The circuit board of a pneumatic valve terminal lies in a metal tray under a screwed-on plastic lid. This part seals the joint between them against water jets (IP65) and oil mist.

All sizes are centred on the tray's opening, which is 130 x 80.8 mm with 3 mm corners. Round the opening runs a rebate 1.35 mm deep. Its outer wall measures 134 x 84.8 mm at the rim, with 5 mm corners, and 133.8 x 84.6 mm at the floor. The lid's flat face starts 0.3 to 0.4 mm outside the opening's sides and comes to rest on the tray's rim, so the depth of the room is fixed.

Four M4 screws pull the lid down at 70.7 mm to each side and 38 mm to front and back, all outside the rebate. Nothing may hang into the opening, where the board goes in.

Temperature is -5 to 50 °C. Fitters open the lid now and then. Plan for 20,000 a year.

The screws stand 141 mm apart along the long sides, so the seal should need little force and follow a lid that bends slightly between them. Closed-cell foam does both.

The sheet is 2 mm thick. The lid stops on the rim and leaves 1.35 mm, a squeeze of 0.65 / 2 = 32%, however hard the screws are turned.

The ring measures 133.5 x 84.3 mm outside and is 1.75 mm wide. Its inner edge follows the tray's opening, so it leaves the board's way free. Its outer edge clears the rebate's wall by 0.25 mm at the rim and about 0.13 mm at the floor, so it drops in without buckling. Along the sides, the lid presses on about 1.4 mm of the width.

It is die-cut in one piece, corners included, because a strip cut to length would leave a butt joint where water could enter. How the foam lasts in oil mist remains to be tested.

The model, in FreeCAD:

```python
"""Lid gasket, lying flat: x runs along the tray, y from the terminal's back to its front.
The middle of the tray's opening is at x = 0, y = 44; z = 0 is halfway through the uncompressed sheet."""

import FreeCAD as App
import Part
from FreeCAD import Vector

DEPTH = 88  # from the terminal's back to the flat parts of its front
TRAY = (-65, 65, 3.6, DEPTH - 3.6)
REBATE = 2
LID_GASKET = 2


def rounded_box(span, radius):
    x0, x1, y0, y1 = span
    box = Part.makeBox(x1 - x0, y1 - y0, LID_GASKET, Vector(x0, y0, -LID_GASKET / 2))
    corners = [e for e in box.Edges if e.BoundBox.ZLength > LID_GASKET / 2]
    return box.makeFillet(radius, corners)


def grown(span, by):
    return span[0] - by, span[1] + by, span[2] - by, span[3] + by


gasket = rounded_box(grown(TRAY, REBATE - 0.25), 2.75 + REBATE)
gasket = gasket.cut(rounded_box(TRAY, 3))

result = gasket
Part.show(result)
```
